Six slow shaft bearings in one robot a year are to share a single part. They carry an arm's pivot tube, a lift's cross shaft and its lead screw.

- Shafts are 7.94 mm in diameter.
- Housings are aluminium, 4, 8 or 16 mm thick, with a 12 mm reamed hole. Datum: the housing's face on the side where the shaft's hub, gear or sleeve runs; at the lead screw's two housings, the face toward its 16 mm thread, whose shoulder runs there.
- Behind a 4 mm housing nothing may stand out.
- Worst radial load: 840 N, at the arm's pivot when its motor stalls. The arm turns at 80° a second.
- Worst thrust against the datum side: 3,100 N, from the lead screw if the lift jams on its way down.
- Students can't be relied on to oil it often.

The arm's pivot sets the load and the lead screw sets the thrust, so the bush has both a body and a flange. The body is 4 mm long, flush with the thinnest housing. With the flange the bore is 5 mm long, or 4.4 between its chamfers: 840 / (8 × 4.4) = 24 MPa at stall, at a very low speed. Phosphor bronze stands that with little oil.

The flange is 15 mm across and 1 mm thick. On its own side it keeps gears and hubs off the soft aluminium, and stops the bush from being pushed through its hole. If the lift jams, 3,100 N on the 64 mm² that rests on the housing gives 49 MPa.

The body is 12.05 mm, a 0.05 mm press fit. The bush is turned from bar, with the bore reamed to 8 mm.

CAD program (CadQuery, mm):

```python
"""Flanged bush."""

import cadquery as cq

SHAFT_BORE = 8
FLANGE_T = 1
BUSH_SEAT, BUSH_FLANGE_D = 12, 15
PLATE = 4
CHAMFER = 0.3

flange = cq.Workplane("XY").circle(BUSH_FLANGE_D / 2).extrude(FLANGE_T)

result = (
    cq.Workplane("XY")
    .circle((BUSH_SEAT + 0.05) / 2)
    .extrude(-PLATE)
    .union(flange)
    .faces(">Z")
    .workplane(origin=(0, 0, 0))
    .hole(SHAFT_BORE)
    # chamfered at both ends, inside and outside
    .faces("<Z or >Z")
    .edges()
    .chamfer(CHAMFER)
)
```
